The nose end of a crop-spraying drone joins three rotor arms to two body beams and shelters the power board. Take x from the centre line, positive to the left as one looks forward, y forward from the frame's rear face, z up from the plane on which sockets and beams stand. Sockets 68 mm wide and 57.15 mm high, pushed in from outside, are clamped under a deck, centred at (0, 172) and (±147, 124), the side ones aimed 12° forward; each has M5 screws 42 × 57 mm apart, and its 48 mm body leaves at z 28.6, the nose one's at z 33. Beams 31.75 × 57.15 mm enter from behind at x ±161, with M5 bolts at (±167, 17 and 62). The 124 × 112 mm board lies at z 13, centred at y 65, on tapping screws 60 × 100 mm apart; a pump hangs at (91, 53) on M4 screws 52 mm square. Under the floor also hang a flow meter on M4 screws at (±14, 67), a stay's lug on an M5 bolt at (88, 153), and the front legs, on the side sockets' lower screws. Leads go down through a grommet in a 25 mm hole at (-87, 27). A cover closes it above electronics that reach z 85. A side arm brings 195 N m. Mist and hose water reach it; 2,000 are needed yearly.

The arm's 195 N m acts as a couple between floor and deck, 57 mm apart, so the floor takes 3.4 kN in its plane. Spread over four 8 mm sleeves in a 4 mm floor, that is 27 MPa of bearing. The sleeves also keep the M5 screws from squeezing the plastic.

Glass-filled nylon, injection moulded, gives floor, walls, ribs and board posts in one shot, and 2,000 a year pay for the tool. The side arms leave at 12°, but their windows are cut straight along x, so that plain slides can form them. Walls are 3.5 mm with 1° of draft. Ribs are 2.4 mm thick and about 9 mm high, and 3 mm drains empty the cells between them. The rim stands 96 mm above the floor, clear of the electronics. The holes in the drafted walls, six for cover screws and two for breathers, are drilled afterwards in a jig.

The part in FreeCAD (millimetres):

```python
"""Front frame. The nose points to -y: the brief's point (x, y, z) lies here at (x, -183 - y, 403 + z). Right and left are as seen from the front."""

import math
import FreeCAD as App
import Part
from FreeCAD import Vector

DRAFT = 1  # degrees, on mouldings
CLEAR = {3: 3.4, 4: 4.5, 5: 5.5}  # clearance holes
FLOOR_Z, FLOOR_T = 403, 4  # top of the frames' floors, and their thickness
BELLY_Z = FLOOR_Z - FLOOR_T
FRAME_WALL, FRAME_R = 3.5, 10
RIB_T, RIB_H = 2.4, 9  # floor ribs
DRAIN_D = 3  # one in each cell between the ribs
LIMITER = (5.3, 8, 12, 1)  # headed tubes under the screws that clamp nylon: bore, outside, head and its thickness
BEAM_W = 31.75
BEAM_H = 57.15
BEAM_X = 161
BEAM_BOLT_X, BEAM_BOLT_Y = 167, (-245, -200)
DECK_Z = FLOOR_Z + BEAM_H
FRONT_Y, FRONT_BACK_Y, FRONT_HALF_W = -388, -183, 187
BAND_Z, BAND_STEP, FRONT_RIM_Z = 471, 3, 499
TAB_W = 12
TAB_DROP = 15
TAB_SEAT = 1.5
LOW_ARM_Z = FLOOR_Z + BEAM_H / 2
FRONT_PIVOT = (220, -323)
FRONT_SWEEP = -12
SIDE_NECK = 42
TAIL_L = 33
TAIL_RIBS = (-21, 21)
TAIL_SCREWS = [(x, y) for x in TAIL_RIBS for y in (-28.5, 28.5)]
WINDOW_W = 71
LEG_SPLAY = 17.5
FRONT_LEG_TURN = 40
LEG_OFFSET = 33
BAR_WALL = 1.2
FRONT_BAR_Z = 116
COLLAR_SLIT = 2
COLLAR_EAR = 4
COLLAR_BOLT = 31
STAY_LUG_X = 88
PUMP_AT = (91, -236)
PUMP_SCREWS = 26
METER_AT = (0, -250)
BOARD_Y = -248
BOARD_Z = 416
BOARD_HOLES = [(x, y) for x in (-30, 30) for y in (-50, 50)]
X = Vector(1, 0, 0)
Y = Vector(0, 1, 0)
Z = Vector(0, 0, 1)


def tan(degrees):
    return math.tan(math.radians(degrees))


def pos(x, y, z):
    return App.Placement(Vector(x, y, z), App.Rotation())


def rot(axis, degrees):
    return App.Placement(Vector(0, 0, 0), App.Rotation(axis, degrees))


def axes(origin, x_dir, z_dir):
    """A place with its x and z along the given directions."""
    return App.Placement(origin, App.Rotation(x_dir, z_dir.cross(x_dir), z_dir, "ZXY"))


def spot(place, x=0, y=0, z=0):
    """A point of a place's own coordinates."""
    return place.multVec(Vector(x, y, z))


def way(place, x=0, y=0, z=0):
    """A direction of a place's own coordinates."""
    return place.Rotation.multVec(Vector(x, y, z))


def rect(x0, x1, y0, y1):
    return [(x0, y0), (x1, y0), (x1, y1), (x0, y1)]


def both_sides(half):
    """The whole outline from its right half, which runs from front to back."""
    return half + [(-x, y) for x, y in reversed(half)]


def inset(points, by):
    """An anticlockwise outline with its sides moved inward."""
    sides = []
    for (x0, y0), (x1, y1) in zip(points, points[1:] + points[:1]):
        length = math.hypot(x1 - x0, y1 - y0)
        a, b = (y0 - y1) / length, (x1 - x0) / length
        sides.append((a, b, a * x0 + b * y0 + by))
    return [((c * e - f * b) / (a * e - d * b), (a * f - d * c) / (a * e - d * b)) for (a, b, c), (d, e, f) in zip(sides[-1:] + sides[:-1], sides)]


def outline(points, r, z, place):
    """A closed wire at height z with rounded corners."""
    corners, turns = [spot(place, x, y, z) for x, y in points], []
    for before, corner, after in zip(corners[-1:] + corners, corners, corners[1:] + corners[:1]):
        if r == 0:
            turns.append((corner,))
            continue
        back, on = (before - corner).normalize(), (after - corner).normalize()
        half = back.getAngle(on) / 2
        run = r / math.tan(half)
        middle = (back + on).normalize() * (run * (1 - math.sin(half)) / math.cos(half))
        turns.append((corner + back * run, corner + middle, corner + on * run))
    edges = []
    for turn, following in zip(turns, turns[1:] + turns[:1]):
        if len(turn) > 1:
            edges.append(Part.Arc(*turn).toShape())
        edges.append(Part.LineSegment(turn[-1], following[0]).toShape())
    return Part.Wire(edges)


def stack(levels, place=App.Placement()):
    """A body through outlines (points, corner radius, height), with straight sides between them."""
    return Part.makeLoft([outline(points, r, z, place) for points, r, z in levels], True, True)


def post(places, d, z0, z1, draft=0):
    """Round bosses, or holes, of diameter d at z0 that narrow toward z1."""
    height, along = abs(z1 - z0), Vector(0, 0, z1 - z0)
    if draft:
        return [Part.makeCone(d / 2, d / 2 - height * tan(draft), height, Vector(x, y, z0), along) for x, y in places]
    return [Part.makeCylinder(d / 2, height, Vector(x, y, z0), along) for x, y in places]


def ribs(lines, z0, z1, t=RIB_T, draft=DRAFT):
    """Drafted ribs, each from (x0, y0) to (x1, y1) along x or y."""
    feet = [rect(min(x0, x1) - t / 2, max(x0, x1) + t / 2, min(y0, y1) - t / 2, max(y0, y1) + t / 2) for x0, y0, x1, y1 in lines]
    return [stack([(foot, 0, z0), (inset(foot, abs(z1 - z0) * tan(draft)), 0, z1)]) for foot in feet]


def tail_place(pivot, sweep, z):
    """The middle of a side socket's tail, with x along the arm."""
    return pos(*pivot, z) * rot(Z, sweep) * pos(-SIDE_NECK - TAIL_L, 0, 0)


TAILS = {
    "nose": pos(0, FRONT_Y + TAIL_L, LOW_ARM_Z) * rot(Z, -90),
    "front right": tail_place(FRONT_PIVOT, FRONT_SWEEP, LOW_ARM_Z),
    "front left": tail_place((-FRONT_PIVOT[0], FRONT_PIVOT[1]), 180 - FRONT_SWEEP, LOW_ARM_Z),
}
FRONT_ARMS = ("nose", "front right", "front left")


def xy(point):
    return (point.x, point.y)


def tail_screws(arms):
    return [xy(spot(TAILS[arm], x, y)) for arm in arms for x, y in TAIL_SCREWS]


def beam_bolts(rows):
    return [(side * BEAM_BOLT_X, y) for side in (1, -1) for y in rows]


def facet(arm, along):
    """A point of the frame's wall that stands square to a side arm."""
    return xy(spot(TAILS[arm], TAIL_L, along))


def leg_place(turn):
    """A leg's axis seen from its flange, whose x points outboard; z runs down the leg."""
    return pos(LEG_OFFSET, 0, 0) * rot(Z, turn) * rot(Y, 180 - LEG_SPLAY)


def leg_flange(side):
    return TAILS["front right" if side > 0 else "front left"] * pos(0, 0, BELLY_Z - LOW_ARM_Z)


def leg(side):
    return leg_flange(side) * leg_place(side * FRONT_LEG_TURN)


def leg_point(side, z):
    return spot(leg(side), 0, 0, (BELLY_Z - z) / math.cos(math.radians(LEG_SPLAY)))


FRONT_PLAN = both_sides([(143, FRONT_Y), facet("front right", -48), facet("front right", 40), (FRONT_HALF_W, FRONT_BACK_Y)])


def front_plan(z, by=0):
    """The front frame's outline at height z."""
    return inset(FRONT_PLAN, by - (z - LOW_ARM_Z) * tan(DRAFT) - BAND_STEP * (z > BAND_Z))


def front_tub(by=0, top=FRONT_RIM_Z):
    """The front frame's outside, or with by the room that far inside it."""
    bottom = BELLY_Z + by * FLOOR_T / FRAME_WALL
    heights = (bottom, BAND_Z, BAND_Z + 2 * BAND_STEP, top)
    tub = stack([(front_plan(z, by), FRAME_R - by, z) for z in heights])
    return tub.makeFillet(4.5 - by, [e for e in tub.Edges if e.CenterOfMass.z < bottom + 0.01])


def window_way(arm):
    """Windows are cut square to the frame, along x or y."""
    return Vector(*(round(v) for v in way(TAILS[arm], 1, 0, 0)))


def window(arm, reach=10):
    """The way of a socket's tail through the wall."""
    out, deep = window_way(arm), FRAME_WALL + 3  # past the round at the wall's foot
    skew = way(TAILS[arm], 0, 1, 0).dot(out) * (deep - FRAME_WALL / 2)
    corners = [spot(TAILS[arm], TAIL_L - deep, y, z) for y, z in rect(-WINDOW_W / 2 - skew, WINDOW_W / 2 - skew, -BEAM_H / 2, BEAM_H / 2 + 1.5)]
    return Part.Face(Part.makePolygon(corners + corners[:1])).extrude(out * reach)


def beam_window(side, reach=10):
    """The way of a beam through the front frame's back wall. Sealant fills the gap round it."""
    start = FRONT_BACK_Y - FRAME_WALL - 3
    return Part.makeBox(BEAM_W + 1.2, reach, DECK_Z + 0.8 - FLOOR_Z, Vector(side * BEAM_X - BEAM_W / 2 - 0.6, start, FLOOR_Z))


def cover_screws(plan, rim, places):
    """Where a cover's screws enter the frame: z points out of the wall. places: (side of the outline, share along it)."""
    z, found = rim - TAB_DROP / 2, []
    for k, share in places:
        a, b = Vector(*plan(z)[k], z), Vector(*plan(z)[k + 1], z)
        along = (b - a).normalize()
        out = (along.cross(Z) - Z * tan(DRAFT)).normalize()
        found.append(axes(a + (b - a) * share, along, out))
    return found


FRONT_COVER_SCREWS = cover_screws(front_plan, FRONT_RIM_Z, [(2, 0.6), (3, 0.3), (3, 0.7), (4, 0.4)]) + cover_screws(lambda z: front_plan(z)[-1:] + front_plan(z), FRONT_RIM_Z, [(0, 0.2), (0, 0.8)])
PUMP_HOLES = [(PUMP_AT[0] + a * PUMP_SCREWS, PUMP_AT[1] + b * PUMP_SCREWS) for a in (-1, 1) for b in (-1, 1)]
METER_HOLES = [(METER_AT[0] + x, METER_AT[1]) for x in (-14, 14)]
BOARD_POSTS = [(x, BOARD_Y + y) for x, y in BOARD_HOLES]
GROMMET_HOLE = 25
FRONT_LEAD_HOLE = (-87, -210)  # for the leads of radar, pump and flow meter
FRONT_DRAINS = [(side * x, y) for side in (1, -1) for x, rows in ((44, (-326, -286, -275, -194)), (56, (-326, -286, -275, -194)), (110, (-275, -194))) for y in rows]
BREATHERS, BREATHER_D = cover_screws(lambda z: front_plan(z)[-1:] + front_plan(z), 448, [(0, 0.15), (0, 0.85)]), 6
LIMITER_SEAT = LIMITER[1] - 0.05


def tab_plane(screw):
    """Where a cover's tab bears on the frame: y points inward."""
    return axes(spot(screw, 0, 0, -TAB_SEAT), way(screw, 1, 0, 0), Z)


def tab_pockets(screws):
    lean = TAB_DROP * tan(DRAFT)
    levels = [(rect(-TAB_W / 2 - 0.6, TAB_W / 2 + 0.6, 0.6 * lean, 3), 0, -0.6 * TAB_DROP), (rect(-TAB_W / 2 - 1, TAB_W / 2 + 1, -0.6 * lean, 3), 0, 0.6 * TAB_DROP)]
    return [stack(levels, tab_plane(at)) for at in screws]


def wall_holes(places, d=CLEAR[3]):
    return [Part.makeCylinder(d / 2, FRAME_WALL + 1, spot(at, 0, 0, 0.5), way(at, 0, 0, -1)) for at in places]


FRONT_WALL_HOLES = wall_holes(FRONT_COVER_SCREWS) + wall_holes(BREATHERS, BREATHER_D)


def front_frame_moulding():
    frame = front_tub().cut(front_tub(FRAME_WALL, FRONT_RIM_Z + 1))
    for arm in FRONT_ARMS:
        frame = frame.cut(window(arm))
    for side in (1, -1):
        frame = frame.cut(beam_window(side))
    for pocket in tab_pockets(FRONT_COVER_SCREWS):
        frame = frame.cut(pocket)
    back, front = FRONT_BACK_Y - 3, FRONT_Y + 3
    frame = frame.fuse(ribs([(0, -322, 0, back), (-142, -236, 142, -236), (-104, -280, 104, -280), (-104, -320, 104, -320)], FLOOR_Z - 0.5, FLOOR_Z + RIB_H)).removeSplitter()
    frame = frame.fuse(ribs([(side * x, front, side * x, back) for side in (1, -1) for x in (50, 104)], FLOOR_Z - 0.5, FLOOR_Z + RIB_H - 0.5)).removeSplitter()
    frame = frame.fuse(post(BOARD_POSTS, 7.5, FLOOR_Z - 0.5, BOARD_Z, DRAFT)).removeSplitter()
    frame = frame.cut(post(BOARD_POSTS, 2.5, BOARD_Z, FLOOR_Z, 0.5))
    frame = frame.cut(post(tail_screws(FRONT_ARMS) + beam_bolts(BEAM_BOLT_Y), LIMITER_SEAT, BELLY_Z, FLOOR_Z))
    frame = frame.cut(post([xy(spot(STAY_LUG, 0, STAY_LUG_BOLT))], CLEAR[5], BELLY_Z, FLOOR_Z))
    frame = frame.cut(post(FRONT_DRAINS, DRAIN_D, BELLY_Z, FLOOR_Z))
    frame = frame.cut(post(PUMP_HOLES + METER_HOLES, CLEAR[4], BELLY_Z, FLOOR_Z))
    frame = frame.cut(post([FRONT_LEAD_HOLE], GROMMET_HOLE, BELLY_Z, FLOOR_Z))
    return frame


COLLAR_FACE = COLLAR_SLIT / 2 + COLLAR_EAR


def collar_place(side):
    """A collar on its leg: x points along its ears to the crossbar, y along its bolt away from the crossbar's side."""
    at = leg_point(side, FRONT_BAR_Z)
    toward = X * -side
    down = way(leg(side), 0, 0, 1)
    return axes(at, toward - down * toward.dot(down), down * -side)


def bar_eye(side, across=1):
    """The middle of a flattened end on a collar's bolt, and the bolt's direction from the collar."""
    place = collar_place(side)
    out = way(place, 0, 1, 0) * (across * math.copysign(1, way(place, 0, 1, 0).y))
    return spot(place, COLLAR_BOLT) + out * (COLLAR_FACE + BAR_WALL), out


def stay_lug_place():
    """Under the front frame, in the plane of the stay: the origin is at the lug's corner."""
    eye, out = bar_eye(-1, -1)
    face = eye + out * BAR_WALL
    up = X.cross(out) * math.copysign(1, X.cross(out).z)
    corner = face + up * ((BELLY_Z - face.z) / up.z)
    return pos(STAY_LUG_X, corner.y, BELLY_Z)


STAY_LUG = stay_lug_place()
STAY_LUG_BOLT = -14

frame = front_frame_moulding().cut(FRONT_WALL_HOLES).removeSplitter()

result = frame
Part.show(result)
```
